In a small indoor robot, a 5 mm steel bracket with two casters hanging under it is held 35 mm above a 5 mm steel bottom plate, at three points, by M6 screws that pass through 6.6 mm holes in the plate. Design the piece that keeps the two apart at each screw: it takes the screw's clamping force of about 6 kN, while the casters push the bracket upward, and it must stay within 12 mm of the screw's axis to clear the swinging wheels and, beside two of the screws, the moving cross bar of the drive wheels' suspension. We need 300 a year, for dry rooms.

The casters try to lift the bracket off this piece, so the joint relies on the screw's preload, and the spacer's work is to carry that preload without settling.

A plain sleeve does it: 20 mm across, 35 long, with a 6.6 mm hole. Inside its chamfers each end bears on π/4 × (19² − 7.6²) = 238 mm², so 6 kN presses it with 25 MPa, which aluminium 6061-T6 carries easily. The 10 mm radius stays 2 mm inside the limit that the cross bar sets.

The length sets how level the bracket lies, so both ends are faced. The sleeve is drilled in bright bar, parted off and faced to length, and the outside needs no turning. Chamfers of 0.5 mm on all four edges keep burrs off the seats.

CAD program (build123d, mm):

```python
"""Caster spacer."""

from build123d import *

PLATE_Z = 30
PLATE_T = 5
PLATE_TOP = PLATE_Z + PLATE_T
POST_D = 20
CASTER_H = 70
CASTER_SPACER_L = CASTER_H - PLATE_TOP
CLEAR = {3: 3.4, 4: 4.5, 5: 5.5, 6: 6.6}
UP = (Align.CENTER, Align.CENTER, Align.MIN)


def round_bar(diameter, start, end, mode=Mode.ADD):
    with Locations((0, 0, min(start, end))):
        Cylinder(diameter / 2, abs(end - start), align=UP, mode=mode)


with BuildPart() as spacer:
    round_bar(POST_D, 0, CASTER_SPACER_L)
    Hole(CLEAR[6] / 2)
    chamfer(spacer.edges().filter_by(GeomType.CIRCLE), 0.5)

result = spacer.part
```
